- Arm that tilts with a camera and sets the camera's height.
- Datum: the tilt axis.
- Spindle flange: 76 mm across, spigot 39.97 mm and 4 mm high, six M6 threads on a 60 mm circle, 5 mm dowel 30 mm above the axis.
- Camera bracket: four M6 screws in two columns 36 mm apart, rows 18 mm apart. The upper row is normally 134 mm below the axis and must move at least 15 mm up or down.
- Fixed stops, 19 mm across, stand 51.5 mm above the axis, 21 mm to each side. The arm must meet them about 5 degrees past 90, either way.
- Loads: 17 N m from the camera's overhang, and 650 N through the axis in an emergency stop.
- A place for a 3 mm safety rope.
- Six a year.

The stops set the width. At 95 degrees the arm's edge must lie 51.5 cos 5° − 21 sin 5° − 9.5 = 40 mm from the axis, so the arm is 80 mm wide with a round head of 40 mm radius.

Two 6.6 mm slots have their end centres 112 and 168 mm below the axis. With rows 18 mm apart the bracket moves 22 mm up and 16 mm down. The arm ends at 180 mm.

Bending is worst with the bracket at its lowest, when the upper screws are 150 mm down: 650 × 0.15 + 17 = 115 N m. Across the slots, 12 mm plate has a modulus of 1,600 mm³, so it sees 72 MPa. That is comfortable for 6061-T6.

A 40 mm bore locates it on the spigot. A 10 mm hole takes the safety rope. It is milled flat from plate, then tumbled, because hands work round it at every balancing.

The model, in CadQuery:

```python
"""Tilt riser."""

import cadquery as cq

CLEAR = {3: 3.4, 4: 4.5, 5: 5.5, 6: 6.6, 8: 9, 10: 11}
LEAD_IN = 0.5
DOWEL_D = 5
PLATE_T = 12
FLANGE_PCD = 60
FLANGE_PILOT = 40
TILT_RISER_W, TILT_RISER_L, HEIGHT_SLOT, CRADLE_SCREW_X = 80, 180, (-168, -112), 18
BOND_HOLE = (24, -62)  # for the camera's safety bond
SIDES = (-1, 1)

FLANGE_DOWEL = (0, FLANGE_PCD / 2)


def flange_holes(plate):
    """What a spindle's flange needs in the plate whose underside it meets."""
    return (
        plate.faces(">Z").workplane(origin=(0, 0, PLATE_T))
        .hole(FLANGE_PILOT)
        .edges("%CIRCLE")
        .filter(lambda e: abs(e.radius() - FLANGE_PILOT / 2) < 0.01)
        .chamfer(LEAD_IN)
        .faces(">Z").workplane(origin=(0, 0, PLATE_T))
        .polarArray(FLANGE_PCD / 2, 0, 360, 6)
        .hole(CLEAR[6])
        .faces(">Z").workplane(origin=(0, 0, PLATE_T))
        .pushPoints([FLANGE_DOWEL])
        .hole(DOWEL_D + 0.2)
    )


plate = (
    cq.Workplane("XY")
    .moveTo(TILT_RISER_W / 2, 0)
    .threePointArc((0, TILT_RISER_W / 2), (-TILT_RISER_W / 2, 0))
    .lineTo(-TILT_RISER_W / 2, -TILT_RISER_L)
    .lineTo(TILT_RISER_W / 2, -TILT_RISER_L)
    .close()
    .extrude(PLATE_T)
    .edges("|Z").edges("<Y").fillet(5)
)
plate = flange_holes(plate)

result = (
    plate.faces(">Z").workplane(origin=(0, 0, PLATE_T))
    # the platform slides here to bring the camera's weight onto the axis
    .pushPoints([(s * CRADLE_SCREW_X, sum(HEIGHT_SLOT) / 2) for s in SIDES])
    .slot2D(HEIGHT_SLOT[1] - HEIGHT_SLOT[0] + CLEAR[6], CLEAR[6], 90)
    .cutThruAll()
    .faces(">Z").workplane(origin=(0, 0, PLATE_T))
    .pushPoints([BOND_HOLE])
    .hole(10)
)
```
